This part holds a fold-down hatch level when it is open. Two are fitted to each cart, 100 a year. Datum: the hinge axis with the hatch shut, x horizontally into the cart, z up.

- It is fixed to the hatch's steel back face, a vertical plane at x = -5.
- On the cart there is a fixed round rubber stop, 24 mm across and 16 long, its axis parallel to the hinge at (42, 102). It must be met when the hatch has turned 90° outward.
- In every position the part passes through a window at x = -1 to 22 that is open from z = 16 to 170.
- Inside the cart it has room to x = 160 and down to z = -107.
- Load: 220 N at the stop, all on one stay, when someone leans on the open hatch.
- No hand tools and no loose parts in use.

A band curved about the hinge axis stays within its own ring as it turns, so I make the stay an arc round that axis. It always passes the window at the same height, and nothing needs to slide or fold.

The band runs from radius 125 to 149. The stop reaches out to radius 122, so the band clears it by 3 mm. At the far end a hook reaches in to radius 95, across the stop's full width. Its face lies 29° below the horizontal when the hatch is shut, and meets the rubber after 90°.

The stay is laser cut from 4 mm S235 and welded to the hatch. At the weld, the 220 N act on a lever of 180 mm: 40 N m on 4 × 24² / 6 = 384 mm³ gives about 100 MPa, against a yield of 235. The hook's corners are rounded to 3 mm.

The part in FreeCAD (millimetres):

```python
"""Hatch stay. A quadrant about the hinge, welded to the hatch; its hook meets a rubber stop on the cart.

Drawn flat with the hatch shut: the origin is the hinge axis, x points into the cart, y is the brief's z, and the thickness runs along the hinge.
HINGE_Y and HATCH_STOP_Y count from the hatch's outer face.
"""

import math
import FreeCAD as App
import Part
from FreeCAD import Vector

SKIN = 3  # thickness of the hatch's sheet
HINGE_D = 10
HATCH_OPEN = 90
STAY_T = 4
STAY_IN = 125
STAY_OUT = 149
STAY_HOOK = 95
HATCH_STOP_D = 24
HATCH_STOP_Y = 50
HATCH_STOP_R = 110
HINGE_Y = SKIN + HINGE_D / 2
HATCH_STOP_ANGLE = math.degrees(math.acos((HATCH_STOP_Y - HINGE_Y) / HATCH_STOP_R))


def polar(radius, angle):
    return Vector(radius * math.cos(math.radians(angle)), radius * math.sin(math.radians(angle)), 0)


root, hook = SKIN - HINGE_Y, HATCH_STOP_ANGLE - math.degrees(math.asin(HATCH_STOP_D / 2 / HATCH_STOP_R)) - HATCH_OPEN
inner, outer = [Vector(root, math.sqrt(r * r - root * root), 0) for r in (STAY_IN, STAY_OUT)]
outer_arc = Part.Arc(outer, Vector(STAY_OUT, 0, 0), polar(STAY_OUT, hook - 10)).toShape()
hook_lines = Part.makePolygon([polar(STAY_OUT, hook - 10), polar(STAY_HOOK, hook - 10), polar(STAY_HOOK, hook), polar(STAY_IN, hook)])
inner_arc = Part.Arc(polar(STAY_IN, hook), Vector(STAY_IN, 0, 0), inner).toShape()
root_line = Part.LineSegment(inner, outer).toShape()
profile = Part.Wire([outer_arc] + hook_lines.Edges + [inner_arc, root_line])
stay = Part.Face(profile).extrude(Vector(0, 0, STAY_T))

# the hook's four corners
corners = [e for e in stay.Edges if e.BoundBox.ZLength > STAY_T / 2 and e.CenterOfMass.y < 0]
stay = stay.makeFillet(3, corners)

result = stay
Part.show(result)
```
